Between the frame and the free-running wheel of a toy-sized tracked vehicle we need a distance piece on the axle.

Its inner end stands on the frame beam's outer face, which is the datum. Its outer end must stop the wheel's bearing at 11.3 mm. The axle is 4 mm in diameter and has a shoulder against the beam, 5.6 mm across and 2 mm long, which this piece has to clear. At the bearing it may touch only the inner ring, 4 mm inside and 5.2 mm outside. The shield round that ring is sunk 0.25 mm out to 7 mm diameter, and everything further out rotates.

Neither the piece nor the axle turns. Side load from skidding is up to 11 N, and no screw clamps the piece. Volume: 20,000 a year.

With 11 N and no clamping, plastic is strong enough. On the inner ring the load spreads over a ring from 4.2 to 5.2 mm, 7.4 mm², so it presses with 1.5 MPa. I mould the piece in PA6. The stepped bore then comes from one core pin, where a metal tube would need a second boring cut.

The recess at the beam's end is about 5.75 mm wide and 2.15 mm deep, so the nylon stands on the beam and never on the shoulder. Past it the bore narrows to 4.2 mm at the bearing.

The outside is 7.2 mm at the beam, which leaves a wall of 0.7 mm round the recess. At the other end it narrows over the last 0.5 mm to a nose of 5.8 mm. That stays within the 7 mm opening and clear of the sunk shield.

Bore and outside have 0.6 degrees of draft.

The model, in CadQuery:

```python
"""Spacer. z = 0 bears on the beam, round the axle's shoulder; the nose bears on the inner ring."""

import math
import cadquery as cq

HOLE = 4.2  # passes an M4 screw or a 4 mm shaft
FINE_DRAFT = 0.6
SPACER_D, SPACER_L = 7.2, 11.3
SHOULDER_D, SHOULDER_L, SHOULDER_ROOM = 5.6, 2, 0.15  # the nut draws the axle's shoulder against the beam, inside the spacer
NOSE_D, NOSE_L = 5.8, 0.5  # bears on the inner ring alone


def tan(degrees):
    return math.tan(math.radians(degrees))


def turned(profile):
    """A body of revolution about z from its (radius, z) corners."""
    return cq.Workplane("XZ").polyline(profile).close().revolve(360, (0, 0, 0), (0, 1, 0))


r, nose, bore, room, deep = SPACER_D / 2, NOSE_D / 2, HOLE / 2, (SHOULDER_D + SHOULDER_ROOM) / 2, SHOULDER_L + SHOULDER_ROOM
lean = tan(FINE_DRAFT)
spacer = turned([
    (room + deep * lean, 0),
    (r, 0),
    (r - SPACER_L * lean, SPACER_L - NOSE_L),
    (nose, SPACER_L),
    (bore, SPACER_L),
    (bore + (SPACER_L - deep) * lean, deep),
    (room, deep),
])

result = spacer
```
